- An oil tank stands on two skids, and its floor is unsupported for 305 mm each way from the middle. Two of these parts, 110 mm either side of the middle, carry the floor there and hold the tank's sides together.
- Heights are from the floor's underside, widths from the tank's centre line.
- Tank: 4 mm sheet, 516 mm wide outside, with rounded lower edges.
- Belts: one along each side, underside at 170 mm, reaching out to 318 mm, with a weld seam in the corner beneath.
- Loads at the relief pressure: 32 kPa on the floor; on each side 3.8 kN outward at the belt and 1.4 kN outward at 97 mm.
- Room: the ground is 70 mm below the floor; sideways, stay within the belts.
- It stands outdoors in rain. 1000 are needed a year.

The two sides are pushed apart with equal force, so the simplest support is one that joins them under the floor: a U, cut in one piece from 8 mm S235 plate by laser. There is then no welded joint at the corners, where the bending is greatest.

- **Floor:** the longest clear span falls from 610 to 212 mm. As a clamped strip, the 4 mm sheet then sees 0.032 x 212² / (2 x 4²) = 45 MPa.
- **Crossbar, 40 mm deep:** it leaves 30 mm to the ground. The corner moment is 3.8 x 170 + 1.4 x 97 = 780 N m. With 130 mm of floor sheet welded on as its flange, the bar has about 4.1 cm³ just inside the corner, so about 190 MPa, to be proved by a pressure test.
- **Arms:** 517 mm apart, for 0.5 mm of play a side, and 170 mm high to meet the belts. Their inner top corners are cut back 10 mm to clear the seams.

The model, in FreeCAD:

```python
"""Cradle. Carries the floor between the skids, and ties it to both side belts.

Drawn lying flat: heights run along Y, from the floor's underside. Only BELT_Z is from the ground, SKID_H lower.
"""

import FreeCAD as App
import Part
from FreeCAD import Vector

FIT_UP = 0.5  # gap a side where a cut plate is welded into or round another piece
GAUGE_X = 760
SKID_H = 70
SKID_GAP = 130
TANK_X = 258
BELT_Z = 240
RIB_W, RIB_H, RIB_T, RIB_COPE = (GAUGE_X - SKID_GAP) / 2 - TANK_X, BELT_Z - SKID_H, 8, 10
CRADLE_DEPTH = 40
CRADLE_R = 60


side, reach = TANK_X + FIT_UP, TANK_X + RIB_W
corners = [(0, 0), (0, -CRADLE_DEPTH), (reach, -CRADLE_DEPTH), (reach, RIB_H), (side + RIB_COPE, RIB_H), (side, RIB_H - RIB_COPE), (side, 0)]
points = [Vector(x, y, -RIB_T / 2) for x, y in corners]
half = Part.Face(Part.makePolygon(points + points[:1])).extrude(Vector(0, 0, RIB_T))

corner = Vector(reach, -CRADLE_DEPTH, 0)
half = half.makeFillet(CRADLE_R, [e for e in half.Edges if e.CenterOfMass.distanceToPoint(corner) < 0.01])

cradle = half.fuse(half.mirror(Vector(0, 0, 0), Vector(1, 0, 0))).removeSplitter()

result = cradle
Part.show(result)
```
